Two blowers in the top of a clean bench stand with their outlets on an air box, and need a support under their front feet.

Datum: the upper face of the ceiling sheet, at mid-width, on the line of the feet. The ceiling is 1.2 mm mild steel, too limp to carry the feet. Steel side walls rise at 650 mm left and right. The feet's rubber bushes, 15 in diameter, stand 63.8 above the datum at 258 and 542 to each side, and each is held down by an M5 thread with its nut on top. Nobody can reach underneath it once fitted.

Each blower weighs 5.5 kg, and about half of that, say 28 N, rests on its two feet. The motors turn at up to 27 revolutions a second, so the support must be stiff. It stands in room air. Yearly number: 600.

Stiffness matters here more than strength, and depth gives stiffness cheaply. The 63.8 mm between ceiling and bushes is therefore filled by a hat section of 1.2 mm sheet, crown up, that runs the full 1,300 mm from wall to wall.

With the walls alone carrying it, the feet bend it by 28 N x 250 mm = 7,000 N mm. Over a section modulus of about 4,200 mm³ that is 1.7 MPa.

The crown is 70 mm wide, so the 15 mm bushes stand on flat metal well away from the bends. Two 15 mm brims lie on the ceiling and are welded there, and they stiffen that sheet as well.

The inside can't be reached later. Four 5 mm holes in the crown therefore take self-clinching M5 studs, pressed in before the rail is fitted, and the nuts go on from above.

DC01 is laser-cut, bent four times, welded in and powder coated with the cabinet.

CAD program (OpenSCAD, mm):

```openscad
// Blower rail, drawn upside down: z = 0 is the crown's outer face, under the bushes, and the brims meet the ceiling at z = 63.8.

$fn = 96;
eps = 0.01;

WIDTH = 1460;
WALL = 80;
INSIDE = WIDTH - 2 * WALL;
BASE = 665;
WORKTOP = 730;
T = 1.2;
CHANNEL_W = 70;
CHANNEL_H = WORKTOP - T - BASE;
BRIM = 15;
MOUNT_X = 142;
DUCT_X = 400;
STUD = 5;  // self-clinching, the largest for this sheet
SIDES = [1, -1];  // right, left

function arc(center, r, from, to, n = $fn / 4) =
    [for (i = [0:n]) let (a = from + (to - from) * i / n) center + r * [cos(a), sin(a)]];

// Half of the line at depth d in the sheet, from the brim's cut edge to the crown.
function half(d) = concat(
    [[CHANNEL_W / 2 + BRIM, CHANNEL_H - d]],
    arc([CHANNEL_W / 2 + T, CHANNEL_H - 2 * T], 2 * T - d, 90, 180),
    arc([CHANNEL_W / 2 - 2 * T, 2 * T], T + d, 0, -90)
);

function flip(points) = [for (p = points) [-p.x, p.y]];
function reverse(points) = [for (i = [len(points) - 1:-1:0]) points[i]];
function whole(half) = concat(half, flip(reverse(half)));

module holes(places, d, depth = 4) {
    for (p = places)
        translate([p.x, p.y, -eps])
            cylinder(d = d, h = depth + eps);
}

// A hat section: its crown carries the blowers' feet, and its brims lie on the ceiling.
module channel() {
    rotate([90, 0, 90])
        linear_extrude(INSIDE, center = true)
            polygon(concat(whole(half(0)), reverse(whole(half(T)))));
}

difference() {
    channel();
    holes([for (i = SIDES, j = SIDES) [i * DUCT_X + j * MOUNT_X, 0]], STUD);
}
```
